Valves and a circuit board sit in a sheet-steel box on a robot's elbow, and we need to close it. The box's rim measures 320 x 280 mm outside and is 18 mm wide. From its centre, M4 threads lie at (±80, ±131) and (±151, ±70). The gasket covers the whole rim and is 1.2 mm thick when fitted. Cable glands and vents stick out of the box's sides, from 45 mm below the gasket downwards. The arm swings in all directions, so splashes and carton dust come from anywhere. Fitters open the box on site with a hex key and lean on it when it's shut. It should match the box's powder coat. Up to 1,000 a year.

Splashes must not hit the gasket's edge, and the lid must stay flat between its screws. One shape does both: a shallow tray, turned over the rim.

I use 2 mm DC01, which bends cleanly to a 2 mm inside radius. The lid is 328 x 288 mm outside, so its walls stand 2 mm clear of the box and go on without scraping the coat. They are 24 mm high overall and cover the gasket, yet end well above the glands. Bent up on four sides, they also stiffen the sheet where people lean on it.

The flat part is just as large as the rim, so the whole gasket is pressed. Eight 4.5 mm holes follow the threads.

The long walls run past the ends of the short ones, with a 0.8 mm gap. The bends stop short of the corners and leave a 4 x 4 mm opening right beside each corner of the gasket, where splashes would reach it. So all four corners, opening and gap, are welded shut and ground flush, with no bead left where the gasket lies. The lid is laser-cut, bent four times and then welded there; the edges are broken before coating.

CAD program (CadQuery, mm):

```python
"""Box lid, drawn upside down: its outer face lies on z = 0, and its walls stand up towards +z, where the box is."""

import cadquery as cq

CLEARANCE = {3: 3.4, 4: 4.5, 5: 5.5, 6: 6.6, 8: 9, 10: 11, 12: 13.5, 16: 17.5, 20: 24}
VALVE_BOX = dict(size=(320, 280), sheet=2, bend=2, lid_flange=24)
BOX_RIM = dict(screws=((80, 131), (151, 70)))


def corners(x, y):
    return (x, y), (-x, y), (-x, -y), (x, -y)


LID_SPOTS = [spot for x, y in BOX_RIM["screws"] for spot in corners(x, y)]


def tray(length, width, depth):
    """A sheet with its two sides and its ends bent up, and its corners welded and ground flush."""
    t, r = VALVE_BOX["sheet"], VALVE_BOX["bend"]
    outside = (
        cq.Workplane("XY")
        .box(length, width, depth, centered=(True, True, False))
        .faces("<Z").edges().fillet(r + t)
    )
    inside = (
        cq.Workplane("XY", origin=(0, 0, t))
        .box(length - 2 * t, width - 2 * t, depth, centered=(True, True, False))
        .faces("<Z").edges().fillet(r)
    )
    return outside.cut(inside)


BOX_LID = (*(side + 2 * (VALVE_BOX["sheet"] + VALVE_BOX["bend"]) for side in VALVE_BOX["size"]), VALVE_BOX["lid_flange"])

result = (
    tray(*BOX_LID)
    .faces("<Z").workplane(origin=(0, 0, 0))
    .pushPoints(LID_SPOTS)
    .hole(CLEARANCE[4])
)
```
